Stator sheet for an eight-pole servo motor; 212 of them make a stack 106 mm long, so 424,000 a year.

All sizes are from the axis. The stack is shrunk into an aluminium housing with a 134.8 mm bore and should still grip when warm. The banded rotor inside is 74.8 mm across. The winding has 24 slots. Each takes 80 enamelled wires, 1.02 mm across, laid by hand four at a time through the slot's mouth, plus a 0.3 mm insulating liner. The gap's flux density peaks at 0.9 T, and each pole carries 2.4 mWb; the field alternates at 133 Hz at rated speed. The sheets are welded together along the outside before they enter the housing. Our press makes one part a stroke.

At 133 Hz, 0.5 mm M400-50A keeps the iron loss moderate and is easy to stamp. With 424,000 a year a progressive die is the obvious tool: slots and weld grooves first, then the bore, then the blank.

The bore is 76 mm, which leaves 0.6 mm of air. Teeth are parallel and 5.8 mm wide. Each collects the flux of a 9.95 mm pitch, so 0.9 T becomes about 1.6 T in the iron. Behind the slots some 9 mm of yoke carry half a pole's flux at 1.3 T. Between them lie slots of 135 mm², against 83 mm² for the wires' squares. The mouth is 3 mm, so single wires pass easily.

The outside is 135 mm, 0.2 mm tight in the housing. Six grooves of 1.5 mm radius keep the weld beads below that diameter. They lie behind teeth, away from the slots.

CAD program (CadQuery, mm):

```python
"""Stator lamination."""

import math
import cadquery as cq

STATOR_D = 135
SHEET_T = 0.5
STATOR_BORE, SLOTS, TOOTH_W, SLOT_MOUTH, SLOT_TOP, SLOT_FLOOR, SLOT_R = 76, 24, 5.8, 3, 39.2, 58.5, 1
SEAMS, SEAM_R = 6, 1.5  # grooves for the welds
SLOT_PITCH = 360 / SLOTS


def tan(degrees):
    return math.tan(math.radians(degrees))


def slot_half(x):
    """Half the width of a slot between parallel teeth, x from the axis."""
    return x * tan(SLOT_PITCH / 2) - TOOTH_W / 2 / math.cos(math.radians(SLOT_PITCH / 2))


slot = (
    cq.Workplane("XY")
    .polyline([
        (SLOT_TOP - 2, -SLOT_MOUTH / 2),
        (SLOT_TOP, -SLOT_MOUTH / 2),
        (SLOT_TOP, -slot_half(SLOT_TOP)),
        (SLOT_FLOOR, -slot_half(SLOT_FLOOR)),
        (SLOT_FLOOR, slot_half(SLOT_FLOOR)),
        (SLOT_TOP, slot_half(SLOT_TOP)),
        (SLOT_TOP, SLOT_MOUTH / 2),
        (SLOT_TOP - 2, SLOT_MOUTH / 2),
    ])
    .close()
    .extrude(SHEET_T)
    .edges("|Z").edges(">X").fillet(SLOT_R)
)

lamination = (
    cq.Workplane("XY")
    .circle(STATOR_D / 2)
    .circle(STATOR_BORE / 2)
    .extrude(SHEET_T)
    .polarArray(0, SLOT_PITCH / 2, 360, SLOTS)
    .eachpoint(lambda loc: slot.val().moved(loc), combine="cut")
    .polarArray(STATOR_D / 2, 0, 360, SEAMS)
    .circle(SEAM_R)
    .cutThruAll()
)

result = lamination
```
